Inside a 120 V valve coil, each end of the 0.212 mm magnet wire has to be joined to an AWG18 lead by soldering. The joint stands on a plastic block that is moulded round its foot, with at least 1.3 mm of plastic to be kept under it where 3.8 mm is available, and its neighbour's axis is 5 mm away. It carries about 0.3 A (950 ampere-turns / 3,550 turns), is later cast in epoxy that also takes the pull of the lead, and is needed 3,000 times a year, two for each coil.

A thin wire and a thick one must meet in one soldered joint. The lead goes into a cup and the magnet wire is wrapped round the outside, so both are soldered together.

Free-cutting brass is turned to this shape in one go, and tinned so that the solder wets it quickly.

The cup is 2.4 mm across and 2.5 mm high, which leaves 2.6 mm to its neighbour and room for several turns of the magnet wire. Its 1.3 mm bore takes the AWG18 strands. The wall of 0.55 mm has 3.2 mm² of section, far more than 0.3 A needs.

The pin below is 1.5 mm thick and 2.5 mm long, which leaves the 1.3 mm of plastic under it. The step between cup and pin rests on the plastic and sets the height. The pin is plain, because the resin holds the lead.

The model, in build123d:

```python
"""Terminal."""

from math import radians, tan
from build123d import *

POINT = 140
TERMINAL_D, TERMINAL_L, TERMINAL_PIN_D, TERMINAL_BORE, TERMINAL_FLOOR = 2.4, 2.5, 1.5, 1.3, 0.7
CUT = Mode.SUBTRACT


def turned(*outline, mode=Mode.ADD, on=Plane.XY):
    """Revolves an outline of (diameter, height) about the plane's normal."""
    with BuildSketch(Plane(on.origin, on.x_dir, -on.y_dir)) as section:
        Polygon(*[(d / 2, z) for d, z in outline], align=None)
    revolve(section.sketch, Axis(on.origin, on.z_dir), mode=mode)


def rod(d, low, high, mode=Mode.ADD, on=Plane.XY):
    turned((0, low), (d, low), (d, high), (0, high), mode=mode, on=on)


def drill(d, depth, on):
    turned((0, 0), (d, 0), (d, -depth), (0, -depth - d / 2 / tan(radians(POINT / 2))), mode=CUT, on=on)


def level(z, at=(0, 0), up=1):
    return Plane((*at, z), x_dir=(1, 0, 0), z_dir=(0, 0, up))


# the magnet wire is wrapped round the cup, and soldered together with the lead in it
with BuildPart() as p:
    rod(TERMINAL_PIN_D, -TERMINAL_L, 0)
    rod(TERMINAL_D, 0, TERMINAL_L)
    drill(TERMINAL_BORE, TERMINAL_L - TERMINAL_FLOOR, level(TERMINAL_L))

result = p.part
```
